After carbonating, the user closes the bottle with this cap and puts it in the fridge. Everything is measured down from the bottle's mouth.

- Neck: 35 mm outside, bored smooth to 31 mm inside.
- Thread: a ridge 1.8 mm high, 4 mm pitch, two turns, its centre starting 11.5 mm down. It is 2.2 mm wide at its root and 1.2 mm at its crest.
- A ring, 41.2 mm across, stands out 15 mm down. The cap must not touch it before it seals.
- Chilled sparkling water keeps about 3 bar in the bottle.
- It has to open and close with wet hands, hundreds of times.
- Contact with drinking water; pale blue.
- One goes with each machine, 100,000 a year.

The neck's bore is the one accurately finished surface, so I seal there and not on the rim. A thin plug reaches 4 mm into it and is 0.15 to 0.25 mm larger in radius, with a tapered end that leads it in. Pressure spreads the plug and helps the seal, and no separate liner is needed.

Polypropylene is flexible enough for this lip and safe with water. It also lets the thread strip off the core: the ridge inside the cap is only 0.8 mm high on a 19.5 mm radius, about 4 % of stretch, which saves an unscrewing mould. It overlaps the bottle's ridge by 0.6 mm over two turns. At 3 bar the push is 0.3 x 755 = 226 N, or 1.6 MPa on that overlap.

The skirt is 14.8 mm long and ends 0.2 mm above the neck's ring. The top is 2.2 mm thick and the skirt, after draft, about 2.0 mm, and twenty grips round the outside help wet fingers.

The part in FreeCAD (millimetres):

```python
"""Bottle cap."""

import FreeCAD as App
import Part
from FreeCAD import Vector
from math import radians, tan

FINE_DRAFT = 0.6
HEAD_DRAFT = 0.8
TILT_Z = 351
SOCKET_RISE = 6
SEAL_T = 3
SEAL_SQUEEZE = 0.6
MANIFOLD_Z = TILT_Z + SOCKET_RISE
NECK_BORE = 31
NECK_PITCH = 4
NECK_TURNS = 2
THREAD_AT = 11.5
THREAD_H = 1.8
THREAD_ROOT = 2.2
THREAD_CREST = 1.2
THREAD_PLAY = 0.4
LID_BORE_R = 19.5
LID_WALL = 2.2
LID_SKIRT = 14.8
LID_THREAD_H = 0.8
LID_PLUG = 4
LID_GRIPS = 20
MOUTH_Z = MANIFOLD_Z - SEAL_T + SEAL_SQUEEZE
FLANK = (THREAD_ROOT - THREAD_CREST) / 2 / THREAD_H
SOCKET_THREAD_Z = MOUTH_Z - TILT_Z - THREAD_AT - (THREAD_ROOT + THREAD_CREST) / 2 + THREAD_PLAY * FLANK


def lean(height, angle):
    return abs(height) * tan(radians(angle))


def outline(points):
    return Part.makePolygon([Vector(x, 0, z) for x, z in points + points[:1]])


skirt, plug = -LID_SKIRT, NECK_BORE / 2 + 0.15
z, half, base, crest = SOCKET_THREAD_Z + TILT_Z - MOUTH_Z, THREAD_ROOT / 2, LID_BORE_R + 0.4, LID_BORE_R - LID_THREAD_H
outer = LID_BORE_R + LID_WALL

cap = Part.Face(outline([
    (0, 0),
    # seals in the neck's bore
    (plug - 1.5, 0),
    (plug - 1.3, -LID_PLUG),
    (plug - 0.6, -LID_PLUG),
    (plug, 1.5 - LID_PLUG),
    (plug + 0.1, 0),
    (LID_BORE_R, 0),
    (LID_BORE_R + lean(skirt, HEAD_DRAFT), skirt),
    (outer, skirt),
    (outer - lean(LID_WALL - skirt, FINE_DRAFT), LID_WALL),
    (0, LID_WALL),
])).revolve(Vector(0, 0, 0), Vector(0, 0, 1), 360)
cap = cap.makeFillet(1.5, [e for e in cap.Edges if e.CenterOfMass.z > LID_WALL - 0.01])

grip = Part.makeCone(1.2, 1.2 - lean(skirt, FINE_DRAFT), LID_SKIRT, Vector(0.6 - outer, 0, skirt))
grips = [grip.rotated(Vector(0, 0, 0), Vector(0, 0, 1), 360 / LID_GRIPS * i) for i in range(LID_GRIPS)]

helix = Part.makeHelix(NECK_PITCH, NECK_PITCH * NECK_TURNS, LID_BORE_R)
helix.translate(Vector(0, 0, z))
profile = outline([
    (base, z - half),
    (crest + 0.2, z),
    (crest, z + half - (base - crest) * FLANK),
    (base, z + half),
])
thread = helix.makePipeShell([profile], True, True)

result = cap.multiFuse(grips).fuse(thread).removeSplitter()
Part.show(result)
```
